Each time the owner fills the water tank of a mopping robot, the tank slides out and back in. This part joins it to the pump's tube again, without a tap or a hand.
- Datum: the tank side of a fixed wall, about 2 mm thick. The wall has a slot 8 mm wide, with a round end, open at the top.
- The tank brings a round spigot, 5 mm across. At rest its tip is 2.6 mm past the datum, and the tank's wall is 2.5 mm short of it.
- The tank may be pushed 0.8 mm further in before it latches.
- The tank has about 0.9 mm of play to each side, so the spigot may arrive that far off centre.
- A soft tube, 3.6 mm outside, comes from the other side and stays in.
- The pump sucks, so air must not leak in.
- Clean water, some limescale, several thousand insertions.
- 30,000 a year.

Both joints must seal on round pegs that are never quite in line, so I make one soft silicone grommet that seals on both by its stretch.

Its groove is 2.2 mm wide, slightly more than the wall, and 8.2 mm across, so it slides down into the 8 mm slot and grips there. Flanges of 11 mm hold it against the push and pull of the tank.

The tank's side has a 4.5 mm bore for the 5 mm spigot, with a lead-in for when it arrives off centre. The spigot sits 3 mm deep in the bore. Behind its tip I leave 0.8 mm, and at least as much between the tank's wall and the front flange, so the extra push doesn't shove the grommet out.

The lead-in is 1.2 mm deep and its mouth is 7 mm, so it catches the spigot up to 1 mm off centre, and the tank can be 0.9 mm out. A mouth of 5.7 mm would catch only 0.35 mm; beyond that the spigot would butt against the flange.

The tube's bore is 3.4 mm and 4.6 mm long, in a thinner neck. The grommet is pressed and cured, and the groove strips from the mould.

The model, in build123d:

```python
"""Water socket. A grommet in a fixed wall: the tank's spigot goes into one end, the pump's tube into the other.
z runs from the tank toward the pump; the wall's tank side, the datum, is at z = 2."""

from build123d import *

HOSE_D = 3.6


def outline(*corners):
    """A polygon; a corner (x, y, r) is rounded."""
    with BuildSketch() as s:
        Polygon(*[c[:2] for c in corners], align=None)
        for x, y, r in (c for c in corners if len(c) > 2):
            fillet(s.vertices().sort_by_distance((x, y, 0))[0], r)
    return s.sketch


def turned(*profile, at=(0, 0), start=0, arc=360):
    """The profile (r, z) revolved about an upright axis."""
    section = Plane.XZ.rotated((0, 0, start)) * outline(*profile)
    with BuildPart() as p:
        revolve(section, Axis.Z, arc)
    return Pos(*at) * p.part


spigot, hose = 2.25, HOSE_D / 2 - 0.1
with BuildPart() as p:
    # The first two corners are the lead-in: it catches a spigot of 5 that arrives up to 1 off centre
    add(turned((spigot, 1.6), (spigot + 1.25, 0.4), (5.5, 0.4), (5.5, 1.8), (4.1, 1.8), (4.1, 4), (5.5, 4), (5.5, 5.8), (3.4, 5.8), (3.4, 10), (hose, 10), (hose, 5.4), (spigot, 5.4)))

result = p.part
```
